A mower's pump belt is kept tight by a flat idler pulley on a swinging arm; design the arm. It is fixed to a steel hub tube of 30 mm outside diameter, whose upright axis is the datum. The idler's axis stands 110 mm away, on an M10 bolt, and the belt runs 32 mm below the arm's underside. A tension spring of 3.5 mm wire, 155 mm long when fitted, pulls with about 240 N. It lies in the arm's plane, square to the line from hub to idler and passing through the idler's axis; its far hook is held about 227 mm from that axis. The arm swings back some 10 degrees for belt fitting. It works under the engine among dust and clippings. Yearly need: 3,000.

Three points fix the plate: hub, idler and spring hook. The spring's far end and length put its near hook 72 mm to the side of the idler. As the spring pulls along a line through the idler's axis, its 240 N reaches the pulley undiminished.

The belt pulls about 36 mm below the middle of the plate and twists it with 240 N × 36 mm = 8.6 N·m. A flat 8 mm S355 plate, a triangle with rounded corners, keeps the pulley square to the belt at low stress.

It is laser-cut in one pass with no bends. The 30.3 mm hole slips over the hub for welding, with nearly 8 mm of steel round it. The idler bolt has a 10.5 mm hole and the spring hook a 9 mm one. The welded arm is powder-coated.

The model, in FreeCAD:

```python
"""Idler arm, drawn underside up: Z points down as fitted. The origin is on the hub's axis, midway through the plate."""

from math import asin, atan2, cos, degrees, dist, radians, sin
import FreeCAD as App
import Part
from FreeCAD import Vector

BAR = 8
HUB_HOLE = 30.3
IDLER_ARM = 110
ARM_EYES = [(150, 0), (IDLER_ARM, 72)]  # places for a spring's hook; this arm has only the second


def polar(r, angle, at=(0, 0)):
    return Vector(at[0] + r * cos(radians(angle)), at[1] + r * sin(radians(angle)), 0)


def slope(a, b):
    return degrees(atan2(b[1] - a[1], b[0] - a[0]))


def wrap(*circles):
    """A closed line drawn taut, anticlockwise, round circles (x, y, r)."""
    pairs = list(zip(circles, circles[1:] + circles[:1]))
    ways = [slope(a, b) - degrees(asin((b[2] - a[2]) / dist(a[:2], b[:2]))) for a, b in pairs]
    edges = []
    for (a, b), way, onward in zip(pairs, ways, ways[1:] + ways[:1]):
        turn = (onward - way) % 360
        start = polar(b[2], way - 90, b)
        middle = polar(b[2], way - 90 + turn / 2, b)
        end = polar(b[2], onward - 90, b)
        edges.append(Part.LineSegment(polar(a[2], way - 90, a), start).toShape())
        edges.append(Part.Arc(start, middle, end).toShape())
    return Part.Wire(edges)


outline = wrap((0, 0, 23), (IDLER_ARM, 0, 17), (*ARM_EYES[1], 13))
plate = Part.Face(outline).extrude(Vector(0, 0, BAR))
plate.translate(Vector(0, 0, -BAR / 2))

holes = [
    Part.makeCylinder(d / 2, BAR, Vector(x, y, -BAR / 2))
    for x, y, d in [(0, 0, HUB_HOLE), (IDLER_ARM, 0, 10.5), (*ARM_EYES[1], 9)]
]

result = plate.cut(holes)
Part.show(result)
```
